Photoresist reaches the wafer of a spin coater through the middle of its hinged lid, where this part holds the nozzle on the spin axis and leaves a way in for four more 6.35 mm tubes later. It sits in a 52.4 mm hole in the 4 mm lid plate and a 52.6 mm hole in the 3 mm window under it; the nozzle has an M14x1 stem 10 long and an 18 mm shoulder, which must lie 16 below the lid's top to put the tip 11 over the wafer; the resist tube runs unbroken into it through a bored-through G1/8 fitting on top. Resist, PGMEA and isopropanol splash it from below, the top is wiped daily, and 40 are made a year.

Splashes of resist and solvent decide the material: PTFE stands all of them and wipes clean. The resist itself stays in its tube, which passes straight through the G1/8 thread on top and the M14 thread below.

The body is turned with an M52 x 1.5 thread and reaches 16 under the head. Lid and window take 7 of that, a 7 mm nut clamps them, and 2 are left over; its end face is the nozzle's seat. A plain collar, 52 across, centres it in the lid's hole to 0.2. PTFE creeps under pressure, so the 66 mm head bears on a ring more than 6 wide. The head is 7 high with a 5 mm radius, which a cloth follows.

Four spare ports, 8 across, lie 18 from the axis. That leaves 7 mm to the nozzle's thread and 2.8 to the groove behind the outer one. Nozzles there must slant inward to hit the wafer's centre.

CAD program (build123d, mm):

```python
"""Dispense hub. The head bears on z = 0. The resist tube runs through the middle port into the nozzle; four are spare."""

import math
from build123d import *

G18, G18_PITCH, G18_DEPTH = 9.73, 0.907, 8  # ISO 228 G1/8
PITCH = {3: 0.5, 4: 0.7, 5: 0.8, 6: 1, 8: 1.25, G18: G18_PITCH, 10: 1.5, 12: 1, 14: 1}
DRILL_ANGLE = 140
HUB_D, HUB_H, HUB_THREAD, HUB_SPIGOT, HUB_PORT_R, HUB_PORT_D = 66, 7, 52, 16, 18, 8
HUB_PITCH = 1.5
HUB_THREAD_L = 10
NOZZLE_THREAD = 14
NOZZLE_SEAT_L = 12
DOWN = (Align.CENTER, Align.CENTER, Align.MAX)
PX = (1, 0, 0)
PY = (0, 1, 0)
PZ = (0, 0, 1)
NZ = (0, 0, -1)
CUT = Mode.SUBTRACT


def at(x, y, z, way=PZ, x_dir=None):
    """A place whose z axis points along way."""
    return Plane((x, y, z), x_dir=x_dir or (PY if way[0] else PX), z_dir=way).location


def ring(radius, count, start=0):
    return [polar(radius, start + 360 * k / count) for k in range(count)]


def polar(radius, angle):
    return radius * math.cos(math.radians(angle)), radius * math.sin(math.radians(angle))


def outline(points, plane=Plane.XY):
    """A closed outline; a third number rounds that corner."""
    with BuildSketch(plane) as sketch:
        Polygon(*[p[:2] for p in points], align=None)
        for x, y, radius in (p for p in points if len(p) > 2):
            fillet(sketch.vertices().sort_by_distance((x, y, 0))[0], radius)
    return sketch.sketch


def section(points):
    """A half section (r, z) to revolve about z."""
    return outline(points, Plane.XZ)


def drill(places, d, depth):
    """Holes that go in at each place, against its z axis."""
    with Locations(*places):
        Cylinder(d / 2, depth, align=DOWN, mode=CUT)


def drill_point(d):
    return d / 2 / math.tan(math.radians(DRILL_ANGLE / 2))


def core_size(d, pitch=None):
    return round(d - (pitch or PITCH[d]), 1)


def blind(places, d, depth):
    """Holes that end in the drill's point."""
    drill(places, d, depth)
    with Locations(*[place * Pos(0, 0, -depth) for place in places]):
        Cone(0, d / 2, drill_point(d), align=DOWN, mode=CUT)


def tap(places, d, depth):
    """Blind threads, drilled three pitches deeper."""
    drill(places, d, depth)
    blind(places, core_size(d), depth + 3 * PITCH[d])


def level(points, z, way=PZ):
    return [at(x, y, z, way) for x, y in points]


with BuildPart() as part:
    thread, end = HUB_THREAD / 2, HUB_THREAD_L - HUB_SPIGOT
    revolve(section([(0, -HUB_SPIGOT), (thread - 1, -HUB_SPIGOT), (thread, 1 - HUB_SPIGOT), (thread, end), (thread - 1.2, end), (thread - 1.2, end + 2 * HUB_PITCH), (thread, end + 2 * HUB_PITCH), (thread, 0),
                     (HUB_D / 2, 0), (HUB_D / 2, HUB_H, 5), (0, HUB_H)]))
    Hole(core_size(G18) / 2)
    drill([at(0, 0, HUB_H)], G18, G18_DEPTH)
    tap([at(0, 0, -HUB_SPIGOT, NZ)], NOZZLE_THREAD, NOZZLE_SEAT_L)
    drill(level(ring(HUB_PORT_R, 4, 45), HUB_H), HUB_PORT_D, HUB_H + HUB_SPIGOT)

result = part.part
```
